- This is the tip half of a manta figure's right wing. It curls up and straightens as a rod pushes and pulls below its hinge.
- Datum: front end of the hinge axis; x toward the tip, y aft, z up; mm.
- Hinge: 22 long, on a 1.4 mm pin that is 20 long. The inner half holds its ends with 3.2 mm knuckles at y 0 to 6.35 and 15.65 to 22.
- Rod: 1 mm thick, eye 3.8 wide with a 1.7 hole, in the plane y 15. Its 1.6 x 6 screw pin sits at (-0.5, -5).
- Travel: 41° upward from straight, up to 46 times a minute.
- Load: 5 N down on the tip, which puts up to 47 N into the rod's pin.
- Room: up to 55 outward from the hinge.
- It should be light, as the drive lifts it on every beat.
- 50 are needed a year, for dry rooms.

A thin faceted blade with a small knuckle and lug suits powder printing in PA12; knuckle and lug are then drilled and reamed in one jig.

The blade reaches 46 mm from the hinge, and thins from 4.6 mm at the root to 2.2 mm at 29.5 mm out, then to a point. There, 5 N × 16.7 mm on a tapered section about 7 mm wide gives roughly 25 MPa, against the nylon's 45.

The middle knuckle is 8.7 mm long. Its bore is 1.6 mm, 0.2 over the pin, which leaves 0.8 mm of wall in the slim barrel.

The lug is two cheeks, 6 mm wide over all, with a 1.6 mm slot for the eye. At their root a web joins them into a slanting arm 6 mm wide and about 2.7 mm deep, so 47 N × 2.7 mm gives 17 MPa in bending, and the rod's thrust along the arm makes it 19, against the same 45. The front cheek clears the pin at 1.65 mm, and the rear one is a pilot for its thread.

The model, in CadQuery:

```python
"""Right outer wing."""

import math
import cadquery as cq

ELBOW_Y = 3
ELBOW = dict(barrel=3.2, length=22, end=6.5, gap=2, web=1.6)
ELBOW.update(pin=1.4, pin_length=20, stub=1.2, knurl=3.2)
KNUCKLE_PLAY = 0.3  # between knuckles
RUN = 0.2  # a bore is this much wider than its pin where it runs
UNDERSIZE = 0.02  # a hole prints small: it is drawn this much under the drill or reamer that finishes it
EDGE = 0.2
OUTER_ROWS = [  # from the front end of the outer hinge
    [(ELBOW["gap"], y, z) for y, z in [(21, -0.3), (19, 1.6), (9, 2), (3, 2), (0, 1.4), (-2.5, 0), (-3.8, -1.6), (-2.5, -2.4), (0, -2.6), (9, -2.4), (19, -1.6)]],
    [(17, 11.5, -0.6), (17, 10.5, 0.6), (17, 6.5, 0.8), (17, 3.5, 0.6), (17, 1.5, 0.2), (17.5, 0, -0.4), (18, -1.2, -1.3), (17.5, 0, -2), (17, 2, -2.2), (17, 6.5, -2), (17, 10.5, -1.4)],
    [(29.5, 8.5, -0.8), (29.5, 8, 0), (29.5, 6, 0.2), (29.5, 4.5, 0.2), (29.5, 3, 0), (29.5, 2, -0.4), (29.5, 1.2, -1.2), (29.5, 2, -1.8), (29.5, 3.5, -2), (29.5, 6, -1.8), (29.5, 8, -1.4)],
    [(38, 8, -0.4), (38, 7.5, 0.2), (38, 6.5, 0.4), (38, 5.5, 0.4), (38, 4.5, 0.2), (38, 3.5, -0.2), (38, 3, -0.8), (38, 3.5, -1.3), (38, 5, -1.4), (38, 6.5, -1.4), (38, 7.5, -1)],
    [(44.5, 7.4, 0.4), (44.5, 7.2, 0.8), (44.5, 6.6, 1), (44.5, 6, 1), (44.5, 5.4, 0.8), (44.5, 4.8, 0.5), (44.5, 4.6, 0), (44.5, 4.8, -0.4), (44.5, 5.6, -0.5), (44.5, 6.6, -0.4), (44.5, 7.2, 0)],
    [(46.2, 6, 0.5)],
]
ROD_SEAT = 1.6
OUTER_ROD_Y = 18
OUTER_HORN = (-0.5, -5)
OUTER_FOOT = [(ELBOW["gap"], -1.4), (6.5, -0.6)]
CLEVIS_WIDE, CLEVIS_R, SMALL_END_R = 6, 2, 1.9
CLEVIS_LEAD, WEB_FROM = 0.6, 0.6  # the cheeks' lead-in, and where the web begins on which the rod's eye stops in line with the bore
CLEVIS_BORE = 1.65
PILOT_D = 1.35
TIP_ROOM = 0.7


def faceted(rows):
    """A low-poly loft: triangles from row to row, each quadrilateral parted on its shorter diagonal; the ends are capped or pointed."""
    count = max(map(len, rows))
    rows = [[cq.Vector(p) for p in row] * (count // len(row)) for row in rows]
    triangles = [(sum(row, cq.Vector()) * (1 / count), row[k - 1], row[k]) for row in (rows[0], rows[-1]) for k in range(count)]
    for near, far in zip(rows, rows[1:]):
        for k in range(count):
            a, b, c, d = near[k - 1], near[k], far[k], far[k - 1]
            shorter = (round((a - c).Length, 6), abs(a.x)) < (round((b - d).Length, 6), abs(b.x))
            triangles += [(a, b, c), (a, c, d)] if shorter else [(a, b, d), (b, c, d)]
    facets = [
        cq.Face.makeFromWires(cq.Wire.makePolygon(t, close=True))
        for t in triangles
        if (t[1] - t[0]).cross(t[2] - t[0]).Length > 1e-6
    ]
    return cq.Solid.makeSolid(cq.Shell.makeShell(facets)).fix().clean()


def knuckle_spans(hinge):
    """From and to along the hinge: the front, middle and rear knuckle."""
    first, second, play = hinge["end"], hinge["length"] - hinge["end"], KNUCKLE_PLAY / 2
    return (0, first - play), (first + play, second - play), (second + play, hinge["length"])


def knuckle_bore(hinge, which):
    return hinge["pin"] + (RUN if which == 1 else 0)


def as_printed(diameter):
    """The diameter of a hole before it is drilled or reamed to that diameter."""
    return diameter - UNDERSIZE


def bore_floor(hinge):
    """Where along the hinge the front knuckle's blind bore ends."""
    return hinge["length"] + hinge["stub"] - hinge["pin_length"] - TIP_ROOM


def knuckle(hinge, which, toward):
    """The front (0), middle (1) or rear (2) knuckle along Y, on a web to the leaf on that side. The front one is blind and drilled in line with the rear one, which takes the pin's knurl."""
    start, end = knuckle_spans(hinge)[which]
    bore = knuckle_bore(hinge, which)
    bottom = bore_floor(hinge) if which == 0 else start
    reach = hinge["gap"] + 0.5
    return (
        cq.Workplane("XZ", origin=(0, start, 0))
        .circle(hinge["barrel"] / 2)
        .extrude(start - end)
        .moveTo(toward * reach / 2, 0)
        .rect(reach, hinge["web"])
        .extrude(start - end)
        .copyWorkplane(cq.Workplane("ZX", origin=(0, end, 0)))
        .cskHole(as_printed(bore), bore + hinge["pin"] / 5, 90, end - bottom)
    )


def clevis(horn, foot, y):
    """Two cheeks that hang from a wing to its rod's pin. Their round ends lead the rod's eye in, and the web between them seats it."""
    inner, outer = foot
    nose, heel = (
        (horn[0] + CLEVIS_R * math.cos(angle), horn[1] + CLEVIS_R * math.sin(angle))
        for angle in (tangent_angle(horn, inner, 1), tangent_angle(horn, outer, -1))
    )
    side = cq.Workplane("XZ", origin=(0, y + CLEVIS_WIDE / 2, 0))
    seat = cq.Workplane("XZ", origin=(0, y + ROD_SEAT / 2, 0))
    cheeks = (
        side.moveTo(*horn)
        .circle(CLEVIS_R)
        .extrude(CLEVIS_WIDE)
        .cut(seat.moveTo(*horn).circle(2 * CLEVIS_R).extrude(ROD_SEAT))
        .edges("%CIRCLE")
        .edges("<<Y[1] or >>Y[1]")
        .chamfer(CLEVIS_LEAD)
        .union(side.polyline([inner, nose, horn, heel, outer]).close().extrude(CLEVIS_WIDE))
    )
    slot = (  # the slot, less the web
        seat.moveTo(*horn)
        .circle(outer[0])
        .extrude(ROD_SEAT)
        .cut(seat.moveTo(horn[0] + WEB_FROM, horn[1]).rect(outer[0], outer[0], centered=False).extrude(ROD_SEAT))
        .union(seat.moveTo(*horn).circle(SMALL_END_R + RUN).extrude(ROD_SEAT))
    )
    return (
        cheeks.cut(slot)
        .copyWorkplane(cq.Workplane("XZ", origin=(horn[0], y - CLEVIS_WIDE / 2, horn[1])))
        .cskHole(as_printed(CLEVIS_BORE), CLEVIS_BORE + 2 * EDGE, 90, CLEVIS_WIDE / 2)
        .copyWorkplane(cq.Workplane("XZ", origin=(horn[0], y + ROD_SEAT / 2, horn[1])))
        .cskHole(as_printed(PILOT_D), CLEVIS_BORE, 90, CLEVIS_WIDE / 2)
        .moveTo(0, 0)
        .circle(CLEVIS_BORE / 2)  # the way in to the pilot hole's countersink
        .cutBlind(CLEVIS_WIDE / 2)
    )


def tangent_angle(centre, corner, way):
    """Where a straight edge from the corner meets a clevis's round end."""
    x, y = corner[0] - centre[0], corner[1] - centre[1]
    return math.atan2(y, x) + way * math.acos(CLEVIS_R / math.hypot(x, y))


result = (
    cq.Workplane(obj=faceted(OUTER_ROWS))
    .union(knuckle(ELBOW, 1, 1))
    .union(clevis(OUTER_HORN, OUTER_FOOT, OUTER_ROD_Y - ELBOW_Y))
)
```
